- Purpose: the lower, fixed part of a telescopic stand on a laboratory pump.
- Heights are from the tube's lower end.
- Below: a socket of 12.15 bore and 35 depth, with an M6 set screw at 20.
- Above: a collar with a socket of 12.15 bore, its seat at 418.5.
- A rod of 8 slides inside over most of the length.
- A filter clamp grips the outside anywhere between. The filter weighs 10 N and hangs 70 to one side.
- Tubing can tug sideways with 5 N, up to 743 high.
- Saline splashes and alcohol wipes.
- 1,200 a year.

The two sockets settle the outside at 12 and the length at 418.5, so material and wall are the choices left. I take drawn 6061-T6 tube with a 1.5 mm wall, sawn to length and anodised against splashes and clamp marks. Nothing needs machining.

The 9 mm bore leaves 0.5 mm round the sliding rod.

The worst section is at the mouth of the lower socket. The tug gives 5 x 708 = 3,540 N mm and the filter 10 x 70 = 700. On a section modulus of 116 mm³ that makes 37 MPa, far below the alloy's yield.

The part in CadQuery (millimetres):

```python
"""Rod tube."""

import cadquery as cq

BASE_Z = 50
ROD_D = 12
ROD_WALL = 1.5
ROD_SOCKET = 35
COLLAR_Z = 424
COLLAR_SOCKET = 9.5
ROD_L = COLLAR_Z + COLLAR_SOCKET - (BASE_Z - ROD_SOCKET)

result = (
    cq.Workplane("XY")
    .circle(ROD_D / 2)
    .circle(ROD_D / 2 - ROD_WALL)
    .extrude(ROD_L)
)
```
